Each wheel of a small field robot needs a piece that joins its steering pivot to its wheel drive, passing over a tyre 260 mm in diameter and 82 wide. Measure from the point where the steering axis crosses the axle. The pivot's 48 mm flange bears downward at 144 mm height, with a 20 mm spigot 4 long and four M5 threads on a 36 circle. The drive is a 58 mm can whose 78 mm flange faces outward at 47 mm, with four M4 threads on a 68 circle. The threads of both circles lie at 45° to the direction of travel. A cover is screwed on from the tyre's side with 3.9 mm screws, 28 mm to either side and 75 up. On front legs a stay is fixed with M5 screws, 20 mm to either side and 35 inward. The wheel brings 500 N upward in the tyre's middle plane and 100 N sideways at the ground, in mud and rain. We need 160 a year.

The load path is an L: across over the tyre, then down to the axle. One 5 mm plate of 5052-H32, laser-cut and bent once, does it without a weld. The crown's underside lies 9 mm above the tyre and the shank stands 6 mm beside it.

The upward load acts 49.5 mm from the shank's middle, which gives 25 N m. The side load adds 20 N m at the cover's screws. There 75 mm of the 84 mm width is left, so the stress is 45,300 / (75 × 5² / 6) = 145 MPa. The bend is worse. It lies 261 mm above the ground, so the side load adds 26 N m there and the sum is 51 N m, on the full 84 mm. The tight curve raises the stress on its inside by 19%, to 1.19 × 51,000 / (84 × 5² / 6) = 173 MPa. Yield is 193 MPa, so the plate holds with a tenth to spare. A 4 mm plate would reach about 260 MPa there and bend.

The inside radius is 8 mm, which this alloy takes without cracking. The can's flange backs the narrow sides of its 58.3 mm hole. The 4.5 mm holes are smaller than the plate is thick, so they are drilled after cutting. All four carriers have the stay's holes, so there is one part for every corner. Paint keeps the soil off the metal.

The part in OpenSCAD (millimetres):

```openscad
// Carrier. One bent plate from the kingpin (the steering pivot), over the tyre and down to the axle.
//
// Drawn on the steering axis, y outward and z up from the ground: the brief's datum lies at z = 130.

$fn = 180;
eps = 0.01;

TYRE_R = 130;
CLEAR4 = 4.5;
CLEAR5 = 5.5;
CROWN_IN = -43;
STAY_SCREWS = [[-20, -35], [20, -35]];
COVER_SCREWS = [[-28, 205], [28, 205]];
KINGPIN_PCD = 36;
CARRIER_TOP = 274;
CARRIER_T = 5;
CARRIER_Y = 47;
CARRIER_W = 84;
CARRIER_BEND = 8;
CAN_D = 58;
CAN_PCD = 68;

// A cylinder along y, from y0 to y1, at spot (x, z).
module rod(d, spot, y0, y1) {
    translate([spot[0], y0, spot[1]])
        rotate([-90, 0, 0])
            cylinder(d = d, h = y1 - y0);
}

// Upright cylinders at the spots.
module pins(d, spots, z0, z1) {
    for (spot = spots)
        translate([spot[0], spot[1], z0])
            cylinder(d = d, h = z1 - z0);
}

function circle_of(d, count = 4, start = 45, centre = [0, 0]) =
    [for (k = [0 : count - 1])
        let (a = start + 360 * k / count)
        centre + d / 2 * [cos(a), sin(a)]];

// Points on a quarter arc, from angle a0 to a1.
function arc(r, centre, a0, a1, steps = 32) =
    [for (k = [0 : steps])
        let (a = a0 + (a1 - a0) * k / steps)
        centre + r * [cos(a), sin(a)]];

CARRIER_LOW = CARRIER_TOP - CARRIER_T;
KINGPIN_HOLES = [[20.3, [[0, 0]]], [CLEAR5, circle_of(KINGPIN_PCD)]];
CROWN_HOLES = concat(KINGPIN_HOLES, [[CLEAR5, STAY_SCREWS]]);
SHANK_HOLES = [
    [CAN_D + 0.3, [[0, TYRE_R]]],
    [CLEAR4, concat(circle_of(CAN_PCD, centre = [0, TYRE_R]), COVER_SCREWS)]
];

out = CARRIER_Y + CARRIER_T;
bend_centre = [CARRIER_Y - CARRIER_BEND, CARRIER_LOW - CARRIER_BEND];
side = concat(
    [[CROWN_IN + 1, CARRIER_TOP]],
    arc(CARRIER_BEND + CARRIER_T, bend_centre, 90, 0),
    [[out, TYRE_R], [CARRIER_Y, TYRE_R]],
    arc(CARRIER_BEND, bend_centre, 0, 90),
    [[CROWN_IN + 1, CARRIER_LOW]]
);

module carrier() {
    difference() {
        union() {
            rotate([90, 0, 90])
                linear_extrude(CARRIER_W, center = true)
                    polygon(side);
            rod(CARRIER_W, [0, TYRE_R], CARRIER_Y, out);
        }
        for (hole = CROWN_HOLES)
            pins(hole[0], hole[1], CARRIER_LOW - eps, CARRIER_TOP + eps);
        for (hole = SHANK_HOLES)
            for (spot = hole[1])
                rod(hole[0], spot, CARRIER_Y - eps, out + eps);
    }
}

carrier();
```
